You have the deck of a radiotracer synthesizer: everything stands on it or hangs from it, and its single-use cassette lies on it. Datum: top face, middle of the machine; x right, y back.

- Shell walls at x ±91; front edge at y -95, rear panel at y 80.
- Cassette channel: x ±56, back from y -45. There 19 pins press down with 31 N each.
- Pump axis (0, -59): rotor 28.5 across, 5.5 high, top 0.2 below the datum; below it a shaft seal 12 x 3 and a housing spigot of 20.
- Pump motor: 42.3 square at (0, -20.6), top 8.5 below the datum.
- Syringe motor with its plate: 42 tall, 43 wide at x 69, y -38.5 to 12.
- Base plate 45 below the datum.
- Vial collar 27 across at (-73, -71); its flange of 31 x 2, top 9 below the datum, is pressed up from below against an O-ring of 27 x 2, which keeps spills out of the base.
- Syringe at (73, -71), held down by a barbed foot that fits a hole of 15. Under the foot a bonded cup closes the well: rim 14.9 x 2, resting 13 below the datum, and body 13.4, which goes on down through the deck.
- Fascia 4 thick, under a lip at the deck's front edge.

Acid drips must run off at the front. We need 80 a year.

The plate has to be stiff under 19 x 31 = 589 N, yet two motors reach up into it. I mill it from 6061-T6, 181 x 175 x 15, and anodise it black.

Under the cassette it is pocketed to 8, which clears the pump motor by 0.5. Over the syringe motor only 2 can stay: 45 - 42 - 2 leaves 1 above the base plate. From x 47 to 56 that thin strip lies in the channel and leans on the motor's plate. It is the weak spot and needs a load test.

A dish, 6 deep at the pump and 7 at the front edge, where it is open, carries drips away. The rotor's recess runs out onto its floor, and the seal's seat opens in the recess, so no step holds liquid on the seal. On a level floor drips could stand, and on the seal too, so this one falls by 1 from y -66, just ahead of the seal, to the front edge: 1 in 29, about 2 degrees. That leaves the lip there 2 thick, where a level floor would leave 3. Over the vial oven's screw hole at (-41, -82.5) it leaves 1.4, or 0.7 over the drill's point. Round the seal the floor stays level, and the film left under the rotor has to be wiped off, as has a small drop that clings to so gentle a slope. The vial's hole is 27.2. The syringe's well is 15 across with a mouth of 25, and a groove of 18 x 2.5 in its wall holds the barrel's foot down.

The model, in CadQuery:

```python
"""Deck. Origin: on its underside, in the middle of the machine."""

import math
import cadquery as cq

WIDTH = 190
DEPTH = 190
WALL = 4
FRONT_Y = -DEPTH / 2
INNER_X = WIDTH / 2 - WALL
GAP = 0.5  # seam between the shell and the panels
FRAME_X = INNER_X - GAP
SIDE_SCREWS = [(-55, 48), (75, 58)]  # y, z
DECK_Z, DECK_T = 52, 15
UNDER_Z = DECK_Z - DECK_T
ANVIL_T = 8  # floor of the cassette slot
ANVIL_Y = (-39, 62)
REAR_Y = 80
DISH_DEEP, DISH_SLOPE = 6, 35
DISH_X, DISH_Y, DISH_ANGLE = 55.5, -57, 53  # floor of the dish: half width in front, rear edge, run of its sides
DISH_CORNER, DISH_BLEND = 8, 6
DISH_FALL, FALL_Y = 1, -66  # the floor falls by this much to the front edge, from just ahead of the seal's seat
LIP, LIP_R = 3, 1
WELL_X, WELL_Y = 73, -71  # syringe on the right, oven on the left
WELL_MOUTH, WELL_D, WELL_DEEP = 25, 15, 13
WELL_WAY = 13.5
FOOT_GROOVE_D, FOOT_GROOVE_Z, FOOT_GROOVE_H = 18, 42.5, 2.5  # the barbs of the kit's syringe foot hook in here and hold the barrel down
POSTS = [(-38, -47), (38, -47), (-60, 71), (60, 71)]
WINDOW, WINDOW_SIZE = (-79, 19), (16, 26)  # cable way
POCKET_R = 5.5
FASCIA_T = 4
RAMP_X, RAMP_R = (55.5, 68), 14  # the fascia's top edge follows the dish
PANEL_BOLT = (86, -48)
FRONT_TIE, MID_TIE, REAR_TIE = (72, -43.5), (63, 17), (72, 56)
DOWEL_AT = (62, 30.5)
REAR_SCREWS = [(66, 60), (45, 44.5)]  # x, z: into a guide, into the deck
PUMP_Y = -59
RECESS_D, RECESS_Z = 31, DECK_Z - DISH_DEEP  # its floor is level, and the dish's falls away in front of it without a step
COLLAR_D = 27
OVEN_MOUTH = COLLAR_D + 0.2
COLLAR_Z = 41
COLLAR_FLANGE_T = 2
COLLAR_SEAT = 32
COLLAR_RING_ROOM = 1.55
OVEN_EARS = [(-12.5, -15), (-12.5, 15), (32, -11.5)]  # from the vial's axis
DOCK_TIES = [(-27, 69), (27, 69)]
AIR_X = -79
AIR_BLOCK_T = 15
COOLER_OUT = 9
JET_WAY = (AIR_X, REAR_Y - AIR_BLOCK_T - COOLER_OUT)  # the tube goes down through guide and deck
SCREW_X, SCREW_Y = 69, -17
MOTOR_S = 42.3
MOTOR_Z = 47
MOUNT_T, MOUNT_HALF, MOUNT_Y, MOUNT_SCREWS = 3, 21.5, 12, [(60, 7.5), (78, 7.5)]  # motor, plate and coupling come out downward as one
MOUNT_PINS = [(SCREW_X, 7.5), (SCREW_X, -33.5)]
COUPLING_D = 16
COUPLING_ROOM = COUPLING_D + 4
COLUMN_X = (58, 90)
RIB_W = 9
COLUMN_BOLTS = [(63, 16.5), (83, 16.5), (COLUMN_X[1] - RIB_W / 2, 35)]
MODULE = 0.8
PINION_TEETH = 20
WHEEL_TEETH = 76
PUMP_CENTRES = MODULE * (PINION_TEETH + WHEEL_TEETH) / 2
HOUSING_BOLTS = [(-20, -3), (20, -3)]
SPIGOT_D, SPIGOT_H = 20, 6.1
SEAL_OD = 12
HOLDER_Y = -28
HOLDER_PITCH = 23
DECK_BOLTS = [(s * x, y) for x, y in (FRONT_TIE, REAR_TIE) for s in (-1, 1)] + [(-MID_TIE[0], MID_TIE[1])] + COLUMN_BOLTS + DOCK_TIES
HOLDER_BOLTS = [(-WELL_X + s * HOLDER_PITCH / 2, HOLDER_Y) for s in (-1, 1)]
PITCH = {2: 0.4, 2.5: 0.45, 3: 0.5, 4: 0.7, 5: 0.8, 6: 1}
CLEAR = {2: 2.4, 3: 3.4, 4: 4.5}
LEAD_IN = 0.4
PRESS = 0.02
UP = (0, 0, 1)
DOWN = (0, 0, -1)
AFT = (0, 1, 0)


def at_z(points, z):
    return [(x, y, z) for x, y, *_ in points]


def both_sides(points):
    return [(side * x, *rest) for x, *rest in points for side in (-1, 1)]


def span(x0, x1, y0, y1, height, radius=0):
    """A block between its edges, up from the underside."""
    block = cq.Workplane(origin=((x0 + x1) / 2, (y0 + y1) / 2, 0)).rect(x1 - x0, y1 - y0).extrude(height)
    return block.edges("|Z").fillet(radius) if radius else block


def bore(body, mouths, way, d, depth, mouth=0, angle=90):
    """Holes from a face that looks along way; mouth is the diameter of a countersink or lead-in."""
    for p in mouths:
        face = body.copyWorkplane(cq.Workplane(cq.Plane(origin=p, normal=way))).pushPoints([(0, 0)])
        body = face.cskHole(d, mouth, angle, depth) if mouth else face.hole(d, depth)
    return body


def seat(body, mouths, way, d, depth):
    """Bores that fit, with a lead-in."""
    return bore(body, mouths, way, d, depth, d + 2 * LEAD_IN)


def tapped(body, mouths, way, d, depth):
    """Blind threads; the core hole runs two pitches deeper."""
    body = bore(body, mouths, way, d, depth)
    return bore(body, mouths, way, d - PITCH[d], depth + 2 * PITCH[d])


def fascia_outline(half, bottom, top):
    """All that lies under the deck's lip, seen from the front."""
    low = top - DISH_DEEP
    ramp = [(RAMP_X[1], top), (RAMP_X[0], low), (-RAMP_X[0], low), (-RAMP_X[1], top)]
    points = [(-half, bottom), (half, bottom), (half, top), *ramp, (-half, top)]
    at_ramp = cq.selectors.BoxSelector((-RAMP_X[1] - 1, low - 1, -1), (RAMP_X[1] + 1, top + 1, 1))
    return cq.Sketch().polygon([*points, points[0]]).vertices(at_ramp).fillet(RAMP_R).reset()


def dish_outline(spread=0, ahead=15):
    """The dish's floor, carried on past the front edge and widened by spread all round."""
    run = 1 / math.tan(math.radians(DISH_ANGLE))
    half = DISH_X + spread / math.sin(math.radians(DISH_ANGLE))
    front_y, rear_y = FRONT_Y - ahead - spread, DISH_Y + spread
    front, rear = half - (front_y - FRONT_Y) * run, half - (rear_y - FRONT_Y) * run
    points = [(-front, front_y), (front, front_y), (rear, rear_y), (-rear, rear_y)]
    return cq.Sketch().polygon([*points, points[0]]).vertices(">Y").fillet(DISH_CORNER + spread).reset()


def deck_blank():
    """The plate with its dish, which falls to the front, and its rounded front edge."""
    fall = DISH_FALL / (FALL_Y - FRONT_Y)
    floor = cq.Plane(origin=(0, 0, DECK_T - DISH_DEEP - fall * FALL_Y), xDir=(1, 0, 0), normal=(0, -fall, 1))
    height = DISH_DEEP + DISH_FALL + 1
    rim = dish_outline(height / math.tan(math.radians(DISH_SLOPE)))
    dish = cq.Workplane(floor).placeSketch(dish_outline(), rim.moved(cq.Location((0, 0, height)))).loft(ruled=True)
    return (
        span(-FRAME_X, FRAME_X, FRONT_Y - 5, REAR_Y, DECK_T)
        .cut(dish)
        .edges()
        .filter(lambda e: e.BoundingBox().zlen < DISH_FALL + 1 and e.Center().z > 1)  # level, or along the fall
        .filter(lambda e: FRONT_Y - 4 < e.Center().y < REAR_Y - 1 and abs(e.Center().x) < FRAME_X - 1)
        .fillet(DISH_BLEND)
        .cut(span(-WIDTH, WIDTH, FRONT_Y - 10, FRONT_Y, DECK_T + 5))
        .faces("<Y")
        .edges()
        .filter(lambda e: e.BoundingBox().zmin > 1)
        .fillet(LIP_R)
    )


anvil, motor_seat = DECK_T - ANVIL_T, MOTOR_Z + MOUNT_T - UNDER_Z
well, pump, oven = [(WELL_X, WELL_Y)], [(0, PUMP_Y)], [(-WELL_X, WELL_Y)]

fascia = (
    cq.Workplane("XZ", origin=(0, FRONT_Y, 0))
    .placeSketch(fascia_outline(WIDTH / 2, -1, DECK_T - LIP))
    .extrude(-FASCIA_T)
)
window = cq.Workplane(origin=(*WINDOW, 0)).rect(*WINDOW_SIZE).extrude(DECK_T).edges("|Z").fillet(POCKET_R)
foot_groove = (
    cq.Workplane(origin=(WELL_X, WELL_Y, FOOT_GROOVE_Z - UNDER_Z)).circle(FOOT_GROOVE_D / 2).extrude(FOOT_GROOVE_H)
)

deck = (
    deck_blank()
    .cut(fascia)
    # room for the motors
    .cut(span(-WIDTH, WIDTH, *ANVIL_Y, anvil))
    .cut(span(-30, 30, PUMP_Y + PUMP_CENTRES - MOTOR_S / 2 - 0.45, 0, anvil, POCKET_R))
    .cut(span(SCREW_X - MOUNT_HALF - GAP, WIDTH, ANVIL_Y[0], MOUNT_Y + GAP, motor_seat, POCKET_R))
    .cut(window)
)
# Wells
deck = bore(deck, at_z(well, DECK_T), UP, WELL_D, WELL_DEEP, WELL_MOUTH, 120)
deck = bore(deck, at_z(well, DECK_T), UP, WELL_WAY, DECK_T)
deck = deck.cut(foot_groove)
deck = bore(deck, at_z(oven, 0), DOWN, OVEN_MOUTH, DECK_T)
deck = bore(deck, at_z(oven, 0), DOWN, COLLAR_SEAT, COLLAR_Z + COLLAR_FLANGE_T + COLLAR_RING_ROOM - UNDER_Z)
deck = tapped(deck, [(x - WELL_X, y + WELL_Y, 0) for x, y in OVEN_EARS], DOWN, 3, 6)
# Pump
deck = bore(deck, at_z(pump, DECK_T), UP, RECESS_D, DECK_Z - RECESS_Z)
deck = seat(deck, at_z(pump, 0), DOWN, SPIGOT_D, SPIGOT_H)
deck = seat(deck, at_z(pump, RECESS_Z - UNDER_Z), UP, SEAL_OD, RECESS_Z - UNDER_Z)
deck = tapped(deck, [(x, y + PUMP_Y, 0) for x, y in HOUSING_BOLTS], DOWN, 3, 6)
# Syringe motor
deck = bore(deck, [(SCREW_X, SCREW_Y, motor_seat)], DOWN, COUPLING_ROOM, DECK_T)
deck = bore(deck, at_z(MOUNT_SCREWS, motor_seat), DOWN, CLEAR[3], DECK_T)
deck = bore(deck, at_z(MOUNT_PINS, motor_seat), DOWN, CLEAR[4], DECK_T)
# Guides, dock, column, panels, posts, detector and shell
deck = bore(deck, at_z(DECK_BOLTS + [JET_WAY], 0), DOWN, CLEAR[4], DECK_T)
deck = bore(deck, at_z(both_sides([PANEL_BOLT]), 0), DOWN, CLEAR[3], DECK_T)
deck = seat(deck, at_z(both_sides([DOWEL_AT]), DECK_T), UP, 4 - PRESS, DECK_T)
deck = tapped(deck, at_z(POSTS, 0), DOWN, 4, 9.5)
deck = bore(deck, at_z(HOLDER_BOLTS, 0), DOWN, 3, DECK_T)
for side in (-1, 1):
    deck = tapped(deck, [(side * FRAME_X, SIDE_SCREWS[0][0], SIDE_SCREWS[0][1] - UNDER_Z)], (side, 0, 0), 4, 9.5)
deck = tapped(deck, [(x, REAR_Y, z - UNDER_Z) for x, z in both_sides(REAR_SCREWS[1:])], AFT, 4, 8.5)

result = deck
```
